This piece closes the right end of a desk robot's base, a hollow box 72 mm deep and 65 mm high with 2 mm rounded outer edges, which it must continue.

Datum: middle of the depth (y, rearward) and the base's underside (z).

- The box ends 2 mm short of the finished end face. Its opening spans y -33.5 to 28.5, z 2 to 63.
- M2 threads in the box at y ±27, z 8.3 and 56.7. Their lugs reach in to y ±23.5.
- A lamp block stands on the outside, held by three 2 mm screws from within at (-18, 16), (-18, 30) and (-28, 30).
- A 5 mm LED shines through at (-26, 23).
- Visitors press anywhere with 5 N; it is wiped with a damp cloth.
- 150 a year, with no money for tooling.

With no tooling money a mould is out, so the cover is printed in PA12 and painted against the damp cloth.

It fills the 2 mm between box and end face, and its outer edges carry the 2 mm rounding on. Taken as a 65 mm square plate held at its edges, it gives 0.127 × 5 × 65² / (1700 × 2³) = 0.2 mm under a 5 N press.

Two ribs, 1.2 mm thick and 1.5 mm deep, enter the opening 0.25 mm from floor and roof. They are 46.5 mm long, so their ends stand 0.25 mm from the lugs. With that play they only guide the cover in. The screws set its final place as well as clamp it: their countersunk heads centre it, and their shanks have just (2.3 - 2) / 2 = 0.15 mm a side, less than the ribs.

The four M2 holes are countersunk to 4.5 mm. The sink is 1.1 mm deep and leaves 0.9 mm of straight hole under the head. The lamp block's screws get plain 2.3 mm holes, and the LED a 5.1 mm hole.

CAD program (build123d, mm):

```python
"""Right cover."""

from build123d import *

RIGHT = (0, 90, 0)
ON_FOOT = (Align.CENTER, Align.CENTER, Align.MIN)
HANGING = (Align.CENTER, Align.CENTER, Align.MAX)
CUT = Mode.SUBTRACT
WALL = 2  # printed walls
PLAY = 0.25  # between printed pieces, a side
M2_CLEAR = 2.3
M2_SINK = 4.5
LUG = 3.5  # plastic round an insert, from its axis
RIB_W, RIB_H = 1.2, 1.5  # ribs that guide the cover in
BASE_L, BASE_D, BASE_H, BASE_R = 212, 72, 65, 2
END_X = BASE_L / 2 - BASE_R  # seam of the end covers
END_SCREW_Y, END_SCREW_DZ = 27, 24.2
BLOCK_SCREWS, LAMP_AT = [(-18, 16), (-18, 30), (-28, 30)], (-26, 23)  # on the right cover, y and height


def corners(dx, dy, about=(0, 0)):
    return [(about[0] + s * dx, about[1] + t * dy) for s in (-1, 1) for t in (-1, 1)]


def on_yz(points, x, way=RIGHT):
    return [Location((x, y, z), way) for y, z in points]


END_SCREWS = corners(END_SCREW_Y, END_SCREW_DZ, (0, BASE_H / 2))


def holes(places, d, depth):
    """Flat-bottomed holes that sink from each place."""
    with Locations(*places):
        Cylinder(d / 2, depth, align=HANGING, mode=CUT)


def countersinks(places, d, sink, depth):
    holes(places, d, depth)
    with Locations(*places):
        Cone(d / 2, sink / 2, (sink - d) / 2, align=HANGING, mode=CUT)


def block(xs, ys, zs, mode=Mode.ADD):
    with Locations((min(xs), min(ys), min(zs))):
        Box(abs(xs[1] - xs[0]), abs(ys[1] - ys[0]), abs(zs[1] - zs[0]), align=Align.MIN, mode=mode)


def cover_ribs(x, ys, zs):
    """Ribs on a cover's inside that enter between floor and roof."""
    for z, way in zip(zs, (1, -1)):
        block((x - RIB_H, x), ys, (z + way * PLAY, z + way * (PLAY + RIB_W)))


def base_body():
    with BuildPart() as body:
        Box(BASE_L, BASE_D, BASE_H, align=ON_FOOT)
        fillet(body.edges(), BASE_R)
    return body.part


def end_cover():
    with BuildPart() as cover:
        add(base_body())
        block((END_X, BASE_L), (-BASE_D, BASE_D), (-1, BASE_H + 1), Mode.INTERSECT)
        cover_ribs(END_X, (LUG + PLAY - END_SCREW_Y, END_SCREW_Y - LUG - PLAY), (WALL, BASE_H - WALL))
        countersinks(on_yz(END_SCREWS, BASE_L / 2), M2_CLEAR, M2_SINK, BASE_R)
    return cover.part


with BuildPart() as cover:
    add(end_cover())
    holes(on_yz(BLOCK_SCREWS, BASE_L / 2), M2_CLEAR, BASE_R)
    holes(on_yz([LAMP_AT], BASE_L / 2), 5.1, BASE_R)

result = cover.part
```
